Please close off the underside of a drone motor's bearing housing. The cover also keeps the lower bearing from dropping out; flight thrust pulls the other way, so it only carries the rotor, about 1 kg, through a 2 g landing.

Heights are from the housing's flat underside. The bore is 32 mm, and the bearing's outer ring, 32 outside and about 28 inside, starts 5 mm up. The shaft turns at 3,700 rpm and ends 2 mm up, with a retaining ring up to 23 mm across just under the bearing. Three M3 threads are on a radius of 21 mm, 120° apart. Damp, dusty air and some spray get underneath. 4,000 a year.

The load is only about 20 N, so the sizes follow from the gaps. The cover is a disc 49 mm across and 2 mm thick, just wide enough to carry the three screw heads at 21 mm radius.

A rim rises from it into the bore. It is 31.8 mm outside, which centres the cover with 0.1 mm to spare all round, and 5 mm high, so that it meets the outer ring. Inside it is 28 mm, clear of the retaining ring and the inner ring, which both turn.

Within the rim the floor stands 1 mm up, leaving 1 mm to the end of the shaft. There is no hole for the shaft, so dust and spray have no way in there.

Everything but the screw holes is round, so it is turned from 6061 bar and drilled in a jig. Black anodising guards it against the spray.

The part in CadQuery (millimetres):

```python
"""Bearing cover."""

import cadquery as cq

CLEAR = {3: 3.4, 4: 4.5, 5: 5.5, 6: 6.6}
BEARING_D = 32
BEARING_LOW = 5
COVER_SCREW_R, COVER_T = 21, 2
SPACER_D, SPACER_BORE = BEARING_D - 0.2, 28
BEARING_COVER_D, BEARING_COVER_FLOOR = 49, 1

cover = (
    cq.Workplane("XY")
    .circle(BEARING_COVER_D / 2)
    .extrude(-COVER_T)
    .copyWorkplane(cq.Workplane("XY"))
    .polarArray(COVER_SCREW_R, 0, 360, 3)
    .hole(CLEAR[3])
    .copyWorkplane(cq.Workplane("XY"))
    .circle(SPACER_D / 2)
    .extrude(BEARING_LOW)
    .copyWorkplane(cq.Workplane("XY", origin=(0, 0, BEARING_LOW)))
    .circle(SPACER_BORE / 2)
    .cutBlind(BEARING_COVER_FLOOR - BEARING_LOW)
)

result = cover
```
